A robot shakes its head by turning a hollow spindle 45 degrees each way at 150 degrees/s, and this gear wheel brings in the torque: 0.32 N m rated, 0.95 N m at peak. The spindle is 20 mm outside and 14 mm inside, and stands out 16 mm below its lower bearing. Measured down from that bearing's face, the driving pinion's teeth run from 3 to 9.5 mm. The pinion is aluminium, with 28 teeth of module 1 at 20 degrees, 31 mm from the spindle's axis. The bearing's outer ring starts at 25 mm diameter and must not be touched. The wheel also keeps the spindle from lifting out, with 0.3 mm of end play. Leads fill the spindle's bore, so nothing may enter it. The drive runs dry, indoors, near microphones. Thirty a year are wanted.

With 31 mm between axes the wheel has 34 teeth. Acetal runs quietly and dry against the aluminium pinion. The peak tooth force is 0.95 / 0.017 = 56 N, which gives about 25 MPa on 6 mm of face.

Screws into the spindle's end won't do: its wall is 3 mm, and an M2 thread would leave 0.5 mm each side. So the wheel slides onto the spindle, where a 3 mm key turns it and a circlip holds it from below. The keyway is 1.4 mm deep and runs the whole length, so it can be broached. At the peak the key presses on the acetal with roughly 10 MPa.

A hub 28 mm across and 4 mm long below the teeth gives the key more length. Above them a nose of 24.5 mm diameter ends 0.3 mm below the bearing, which sets the end play, and stays inside the outer ring's 25 mm. The whole wheel is 12.7 mm long. It is turned and reamed first, then hobbed on its bore.

The part in build123d (millimetres):

```python
"""Shake wheel. Its hub's underside lies on z = 0, 13 mm below the lower bearing's face, and z points up to the bearing."""

import math
from build123d import *

MODULE, PRESSURE_ANGLE, BACKLASH, GEAR_W = 1, 20, 0.1, 6
SERVO_H = 23
HORN_T = 3
PINION_RECESS = 1
END_PLAY = 0.3
SHAKE_PLATE_Z = 287
SHAKE_BEARING, SHAKE_TEETH = (20, 27, 4), 34
SHAKE_HOUSING = dict(bearing=SHAKE_BEARING, length=23.5, body=32, flange=41, flange_t=4, spigot=30, spigot_h=1.5, bore=25.5, pcd=36, screw=2, count=3, first=90)
SHAKE_TOP = SHAKE_PLATE_Z + SHAKE_HOUSING["spigot_h"]
SHAKE_GEAR_Z = SHAKE_PLATE_Z - SERVO_H - HORN_T - GEAR_W + PINION_RECESS
SHAKE_HUB_D = 28
SHAKE_HUB_L = 4
SHAKE_NOSE_D = 24.5
KEY = (3, 10)
KEY_IN_HUB = 1.4
SHAKE_WHEEL_Z = SHAKE_GEAR_Z - SHAKE_HUB_L
BREAK = 0.3
UP, DOWN = (Align.CENTER, Align.CENTER, Align.MIN), (Align.CENTER, Align.CENTER, Align.MAX)
BIG = 500


def level(z, up=1):
    """A level plane that looks up or down; x and y keep their sense on the first, y is mirrored on the second."""
    return Plane(origin=(0, 0, z), x_dir=(1, 0, 0), z_dir=(0, 0, up))


def pegs(plane, places, d, length, mode=Mode.ADD):
    """Round bosses from a plane along its normal, or against it if the length is negative."""
    with Locations(plane), Locations(*places):
        Cylinder(d / 2, abs(length), align=UP if length > 0 else DOWN, mode=mode)


def bores(plane, places, d, length):
    pegs(plane, places, d, length, Mode.SUBTRACT)


def gear_outline(count):
    """Involute teeth, one of them on +x."""
    angle, pitch = math.radians(PRESSURE_ANGLE), MODULE * count / 2
    base, root, tip = pitch * math.cos(angle), pitch - 1.25 * MODULE, pitch + MODULE
    foot = max(base, pitch - 0.9 * MODULE)

    def flank(r, tooth, side, more=0.0):
        roll = math.acos(min(base / r, 1))
        half = (math.pi * MODULE / 2 - BACKLASH) / (2 * pitch) + math.tan(angle) - angle - math.tan(roll) + roll + more / r
        turn = 2 * math.pi * tooth / count + side * half
        return r * math.cos(turn), r * math.sin(turn)

    flare = 0.2 * MODULE  # the hob's corner leaves a fillet at the root
    with BuildSketch() as wheel:
        with BuildLine():
            for k in range(count):
                Line(flank(root, k, -1, flare), flank(foot, k, -1))
                ThreePointArc(*(flank(r, k, -1) for r in (foot, pitch, tip)))
                RadiusArc(flank(tip, k, -1), flank(tip, k, 1), -tip)
                ThreePointArc(*(flank(r, k, 1) for r in (tip, pitch, foot)))
                Line(flank(foot, k, 1), flank(root, k, 1, flare))
                Line(flank(root, k, 1, flare), flank(root, k + 1, -1, flare))
        make_face()
    return wheel.sketch


SHAKE_NOSE = SHAKE_TOP - SHAKE_HOUSING["length"] - END_PLAY - SHAKE_WHEEL_Z

with BuildPart() as wheel:
    extrude(level(SHAKE_HUB_L) * gear_outline(SHAKE_TEETH), GEAR_W)
    pegs(level(0), [(0, 0)], SHAKE_HUB_D, SHAKE_HUB_L)
    pegs(level(0), [(0, 0)], SHAKE_NOSE_D, SHAKE_NOSE)  # the nose keeps the spindle in its bearings
    bores(level(0), [(0, 0)], SHAKE_BEARING[0], BIG)
    chamfer(wheel.faces().sort_by(Axis.Z)[-1].edges().sort_by(SortBy.RADIUS)[0], BREAK)
    Box(SHAKE_BEARING[0] / 2 + KEY_IN_HUB, KEY[0], SHAKE_NOSE, align=(Align.MIN, Align.CENTER, Align.MIN), mode=Mode.SUBTRACT)  # keyway

result = wheel.part
```
